The cook turns this lid to choose how a spice jar pours. It sits on a collar screwed to the jar. Heights are from the foot of the jar's neck.

- Deck: a sphere of radius 31.6, crown at 29.4, out to radius 14, with a small gate stub on the crown. Three fields lie 120° apart, centred at radius 7.5: blank, holes within 8.4 mm, and one 8 mm hole.
- Below the deck is a tower of radius 14.35. A groove in it has a 45° roof that runs from height 18.2 inward to radius 13.4.
- Guide lip: 36.1 mm across, up to 15.5, on a face at 14.
- Sleeve: radius 14.9, with three notches 0.55 deep at heights 13.9 to 15.5, the first opposite the blank field. The gap out to radius 17.2 is free.
- The jar hangs in a cone of radius 15.7 at height 0, widening 13.5° a side. The lid must not touch it.
- It keeps powder in, holds each setting and pulls off for washing. Food-safe; 800,000 a year.

Powder stays in only if the lid is pressed on the deck, so the fastening has to be a spring. Six tongues hang from the dome, 4.6 mm wide and 1.2 mm thick there and 3.9 mm by 1 mm at their ends, and their hooks sit under the groove's 45° roof, bent outward by 0.3 mm. In polypropylene, with the section halfway down, 4.3 mm by 1.1 mm, that makes about 3 × 1300 × 0.48 × 0.3 / 8³ = 1.1 N each. The slope also lets a firm pull take the lid off.

The dome is 1.8 mm thick and matches the deck's sphere. One 10 mm window covers each field in turn, and a 3 mm well clears the gate stub.

A seventh tongue, opposite the window, has a nose 0.5 mm deep that clicks into the notches. The skirt runs 0.1 mm outside the guide lip, which keeps the lid level, and 0.1 mm inside the holder's cone.

The core has two stages. A sleeve behind the tongues draws back first, so that they can spring outward and strip.

The part in FreeCAD (millimetres):

```python
"""Dial lid. A dome with a window. Its hooks press it on the deck, and let go to a firm pull, for washing."""

from math import radians, sqrt, tan

import FreeCAD as App
import Part
from FreeCAD import Vector

DRAFT, INNER_FILLET = 1, 0.5
PLAY = 0.15  # a side, between mouldings that turn
LID_WELL_D = 3
WELL_H = 0.6
BELLY_R = 24.5
CAP_R = 15.7
CAP_TAPER = tan(radians(13.5))
COLLAR_H, RIM_H, DOME_H, LID_FILLET, SEAM = 14, 23.5, 7.7, 1, 0.3
LID_WALL = 1.8
SLEEVE_R = 14.9
TOWER_R = 14.35
GUIDE_R = 18.05
GUIDE_TOP = 15.5
GUIDE_PLAY = 0.1
RAMP_Z = 18.2
HOOKS, HOOK_R, HOOK, PRELOAD = 6, 14.2, 0.7, 0.3  # that roof keeps the hooks bent, so that they draw the lid onto the deck
TONGUE_W, TONGUE_WALL = 5.5, 1  # of hooks and pawl: the width RIM_H above the free end, from where it tapers down, and the wall at the free end
PAWL_R, CLICK, CLICK_W, CLICK_Z = SLEEVE_R + PLAY, 0.5, 0.6, 14.1  # the detent
WINDOW_D, WINDOW_AT, WINDOW_FILLET, WINDOW_DRAFT = 10, 7.5, 0.4, 5

ORIGIN, UP = Vector(0, 0, 0), Vector(0, 0, 1)


def cap_r(z):
    """Radius of the cap's cone, z above its lower edge."""
    return CAP_R + z * CAP_TAPER


DOME_R = (cap_r(RIM_H) ** 2 + DOME_H**2) / (2 * DOME_H)
DECK_R = DOME_R - LID_WALL  # the lid lies on the deck


def at(r, z):
    """The point of a section at r from the axis and at height z."""
    return Vector(r, 0, z)


def on_dome(radius, r):
    """The point at r from the axis, on a sphere about the centre of the lid's dome."""
    return at(r, RIM_H + DOME_H - DOME_R + sqrt(radius**2 - r**2))


def rounded(radius, centre_z, foot, corner, fillet):
    """The fillet where a side, from foot up to corner, meets a dome: its end on the dome, its middle, its end on the side."""
    centre = at(0, centre_z)
    side = (corner - foot).normalize()
    inward = at(-side.z, side.x)
    start = corner + inward * fillet - centre
    along = start.dot(side)
    arm = start + side * (sqrt(along**2 - start.dot(start) + (radius - fillet) ** 2) - along)
    middle = centre + arm
    outward = Vector(arm).normalize()
    return [middle + way * fillet for way in (outward, (outward - inward).normalize(), inward * -1)]


def polygon(points):
    """A flat face with these corners."""
    return Part.Face(Part.makePolygon(points + points[:1]))


def turned(*points):
    """A solid of revolution about z, from the corners of its section."""
    return polygon(list(points)).revolve(ORIGIN, UP, 360)


def click(gap):
    """Section of the detent's nose, on -x, with flanks of 45 degrees; with a gap, of its notch."""
    tip, half = SLEEVE_R - CLICK - gap, CLICK_W / 2 + gap
    return [(-tip, half), (-tip - 1, half + 1), (-tip - 1, -half - 1), (-tip, -half)]


def tongue(r, end, *hook):
    """A leaf spring on -x that hangs from the lid's dome down to the height end; hook: the corners on its inner face, from above."""
    root = [on_dome(DECK_R + 0.5, r + TONGUE_WALL + 0.12), on_dome(DECK_R + 0.5, r - 0.1)]
    top = TONGUE_W / 2
    low = top - RIM_H * tan(radians(2 * DRAFT))
    leaf = polygon([
        Vector(0, -low, end),
        Vector(0, low, end),
        Vector(0, top, end + RIM_H),
        Vector(0, -top, end + RIM_H),
    ]).extrude(Vector(-BELLY_R, 0, 0))
    return turned(*hook, at(r, end), at(r + TONGUE_WALL, end), *root).common(leaf)


skirt_z, bore, catch_z = COLLAR_H + SEAM, GUIDE_R + GUIDE_PLAY, RAMP_Z + HOOK_R - TOWER_R + PRELOAD
rim, root = at(cap_r(RIM_H) - 0.1, RIM_H), on_dome(DECK_R, bore - 0.1)  # clear of the seat, so that the jar hangs by its collar
hook = tongue(
    HOOK_R,
    GUIDE_TOP + 0.4,
    at(HOOK_R, catch_z),
    at(HOOK_R - HOOK, catch_z - HOOK),
    at(HOOK_R - HOOK + 0.02, catch_z - HOOK - 0.4),
)
nose = polygon([Vector(x, y, CLICK_Z) for x, y in click(0)]).extrude(Vector(0, 0, 2.2)).common(
    turned(
        at(PAWL_R, CLICK_Z),
        at(PAWL_R + 1, CLICK_Z),
        at(PAWL_R + 1, GUIDE_TOP + 0.7),
        at(PAWL_R, GUIDE_TOP + 0.7),
        at(SLEEVE_R - CLICK - (CLICK + PLAY) / 2, (CLICK_Z + GUIDE_TOP + 0.7) / 2),  # a ramp on and a ramp off
    )
)

outer_r = (rim.x**2 + DOME_H**2) / (2 * DOME_H)  # level at the axis, and through the rim
outer_z = RIM_H + DOME_H - outer_r
skirt = at(cap_r(skirt_z) - 0.1, skirt_z)
rim_top, rim_mid, rim_side = rounded(outer_r, outer_z, skirt, rim, LID_FILLET)
root_top, root_mid, root_side = rounded(DECK_R, RIM_H + DOME_H - DOME_R, at(bore, skirt_z), root, INNER_FILLET)
apex, inner_apex = at(0, RIM_H + DOME_H), on_dome(DECK_R, 0)
outer_mid = at(rim_top.x / 2, outer_z + sqrt(outer_r**2 - (rim_top.x / 2) ** 2))
section = Part.Wire([
    Part.Arc(apex, outer_mid, rim_top).toShape(),
    Part.Arc(rim_top, rim_mid, rim_side).toShape(),
    Part.LineSegment(rim_side, skirt).toShape(),
    Part.LineSegment(skirt, at(bore, skirt_z)).toShape(),
    Part.LineSegment(at(bore, skirt_z), root_side).toShape(),
    Part.Arc(root_side, root_mid, root_top).toShape(),
    Part.Arc(root_top, on_dome(DECK_R, root_top.x / 2), inner_apex).toShape(),
    Part.LineSegment(inner_apex, apex).toShape(),
])
lid = Part.Face(section).revolve(ORIGIN, UP, 360)

window = Part.makeCone(
    WINDOW_D / 2,
    WINDOW_D / 2 + DOME_H * tan(radians(WINDOW_DRAFT)),
    DOME_H,
    Vector(WINDOW_AT, 0, on_dome(DECK_R, WINDOW_AT + WINDOW_D / 2).z - 0.5),
)
lid = lid.cut(window)
# the window's outer edge
window_z = on_dome(DOME_R, WINDOW_AT + WINDOW_D / 2).z
window_edges = [
    edge
    for edge in lid.Edges
    if not edge.Degenerated and abs(edge.CenterOfMass.x - WINDOW_AT) < 3 and edge.CenterOfMass.z > window_z
]
lid = lid.makeFillet(WINDOW_FILLET, window_edges)

well = Part.makeCylinder(LID_WELL_D / 2, 2 * WELL_H, inner_apex - Vector(0, 0, WELL_H))
lid = lid.cut(well)
hooks = [hook.rotated(ORIGIN, UP, (i + 0.5) * 360 / HOOKS) for i in range(HOOKS)]
pawl = tongue(PAWL_R, CLICK_Z)
lid = lid.fuse(hooks + [pawl, nose]).removeSplitter()

result = lid
Part.show(result)
```
